- Shows a small solar panel on a lander model: 25 cells, five by five. It makes no electricity.
- It is glued onto a flat seat, 29.2 x 34.2 mm, inside a raised rim 0.6 mm high with square inner corners.
- The cells must be told apart from a metre away, and the colour must survive cleaning with a cloth.
- No load but its own weight. Indoors, under hall lights.
- Six a year, two on each model.

The colour has to survive wiping, so it is in the material: blue ABS sheet with no paint. A router cuts the outline, and a 90° V-cutter engraves the lines between the cells in the same setting. A laser won't do: it melts the edges of ABS and drives off poisonous fumes, hydrogen cyanide among them.

The sheet measures 29 x 34 mm, which leaves 0.1 mm to the rim on every side. Its corners are rounded to 1.5 mm, so they can't foul the rim's square ones. At 1 mm thick it stands 0.4 mm above the rim, and the cut edge is mostly hidden.

Four V-grooves each way make cells of 5.8 x 6.8 mm. Each groove is 0.8 mm wide, enough to throw a visible line, and 0.4 mm deep, so 0.6 mm of sheet remains beneath it.

The model, in CadQuery:

```python
"""Small cells."""

import cadquery as cq

SMALL_PANEL = (29, 34)
SMALL_PANEL_CELLS = (5, 5)
CELL_T = 1
CELL_GAP = 0.8
CELL_CORNER = 1.5

size = SMALL_PANEL
count = SMALL_PANEL_CELLS

sheet = (
    cq.Workplane("XY")
    .rect(*size)
    .extrude(CELL_T)
    .edges("|Z")
    .fillet(CELL_CORNER)
)

for plane, wide, long, cells in (("XZ", *size, count[0]), ("YZ", *size[::-1], count[1])):
    grooves = (
        cq.Workplane(plane, origin=(0, 0, CELL_T))
        .rarray(wide / cells, 1, cells - 1, 1)
        .polygon(4, CELL_GAP)
        .extrude(long, both=True)
    )
    sheet = sheet.cut(grooves)

result = sheet
```
